- Ends the travel of a door's drive crank when a guest pulls the open door further.
- Datum: the crank's shaft axis at the ceiling's underside; x outwards, y to the rear, z up.
- Ceiling: 4.76 mm thick, with a 5.5 mm hole at x = 69.3, y = -24.9, reached from above.
- Crank: between z = -10.4 and -15.2. When the door is open, its round end, of radius 11 mm, is centred on x = 61.4, y = -8.9. It should touch 0.5 mm further on.
- A link passes straight underneath, its top at z = -15.5.
- Load: 100 N at the door's edge puts about 630 N on the post.
- 400 a year.

The crank's end and the ceiling hole lie 17.85 mm apart. Take off the 11 mm radius and the 0.5 mm of gap, and a post of radius 6.35 mm remains, which is 12.7 mm round bar as it comes. So I only saw it and tap it.

The length has two limits. The post must cover the crank's edge yet clear the link below. At 14.7 mm it overlaps the crank by 4.3 mm and stays 0.8 mm above the link.

An M5 thread runs right through, so either end can go up. One screw from above holds it. The 630 N acts about 12.6 mm below the ceiling and tips the post with 8 N m. Over its 6.35 mm radius that pulls the screw with 1.3 kN, well within an M5. In 6061-T6 the thread holds that easily.

The part in CadQuery (millimetres):

```python
"""Stop post."""

import cadquery as cq

FLANGE_T = 1
CEILING_Z = 1106
RAIL_H = 12.7
DOOR_PLAY = 1.5
TOP_RAIL_Z = CEILING_Z - FLANGE_T - DOOR_PLAY
LINKAGE_Z = TOP_RAIL_Z - RAIL_H
SPACER_D, STOP_POST_L = 12.7, CEILING_Z - LINKAGE_Z - 0.5


def make_stop_post():
    """Meets the crank just past the open position. Origin in the middle of its lower end, 14.7 below the ceiling's underside; z points up."""
    return cq.Workplane("XY").circle(SPACER_D / 2).circle(5 / 2).extrude(STOP_POST_L)


result = make_stop_post()
```
